Please design the lower rear skin of our indoor delivery robot. Datum: robot centre on the floor, y to the rear, z up.

- The flat rear cover above is ABS, 379 wide, with its outer face at y = 215 and lower edge at z = 290. Your part carries on down from it.
- The side skirts end at y = 193. Their outer faces are at x = ±213, and they run from z = 73 to 306.
- A rubber bumper lies below, its top at z = 72.
- A laser scanner at x = 0, y = 173 looks out in the plane z = 240. It needs 75° of clear view to each side of straight back, and 12 mm of height.
- A brake-release handle with a 16 mm threaded barrel sits at x = -100, z = 272, and is pulled rearward by hand.
- Two ABS clips, 20 wide, meet the inside face at y = 215, x = ±120, z = 161 to 184.

We build ten a year.

The part is one wall with two round corners, so it can be cut flat and bent. I use 3 mm ABS sheet, laser-cut and bent hot over a form to a 20 mm inside radius. ABS also lets solvent cement hold it to the cover and the clips.

The inner face lies at y = 215 and the top at z = 306, so it laps the rear cover by 16 mm for the bond. The ends stop at y = 193.5, leaving 0.5 mm to the side skirts, and the lower edge clears the bumper by 1 mm.

The slit is 370 × 16 mm. From the scanner, 45 mm ahead of the outer face, its half width of 185 mm gives 76° each way. It ends 5 mm before the bends, so it stays in flat sheet. The release handle gets a 16.3 mm hole, with nearly 16 mm of material between it and the slit.

CAD program (CadQuery, mm):

```python
"""Rear skirt."""

import cadquery as cq

HALF_W = 210
REAR_Y = 215
REAR_R = 20
WALL, GAP = 3, 0.5
SCAN_Z = 240
SLIT_H = 16
REAR_SLIT_W = 370  # ends 5 short of each bend
SKIRT_Z = 306
SKIRT_LOW_Z = 73
RELEASE_AT = (-100, 272)
BUTTON_D = 16
SKIRT_REAR_Y = REAR_Y - REAR_R - 2


def slit(w):
    return (
        cq.Workplane("XZ", origin=(0, 0, SCAN_Z))
        .rect(w, SLIT_H)
        .extrude(-400)
        .edges("|Y")
        .fillet(SLIT_H / 2 - 1)
    )


x, front = HALF_W + WALL, SKIRT_REAR_Y + GAP
bend_x, bend_y = HALF_W - REAR_R, REAR_Y - REAR_R
skirt = (
    cq.Workplane("XY", origin=(0, 0, SKIRT_LOW_Z))
    .moveTo(x, front)
    .lineTo(x, bend_y)
    .tangentArcPoint((bend_x, REAR_Y + WALL), relative=False)
    .lineTo(-bend_x, REAR_Y + WALL)
    .tangentArcPoint((-x, bend_y), relative=False)
    .lineTo(-x, front)
    .lineTo(-HALF_W, front)
    .lineTo(-HALF_W, bend_y)
    .tangentArcPoint((-bend_x, REAR_Y), relative=False)
    .lineTo(bend_x, REAR_Y)
    .tangentArcPoint((HALF_W, bend_y), relative=False)
    .lineTo(HALF_W, front)
    .close()
    .extrude(SKIRT_Z - SKIRT_LOW_Z)
)
skirt = skirt.cut(slit(REAR_SLIT_W))
skirt = skirt.cut(
    cq.Workplane("XZ")
    .moveTo(*RELEASE_AT)
    .circle((BUTTON_D + 0.3) / 2)
    .extrude(-400)
)

result = skirt
```
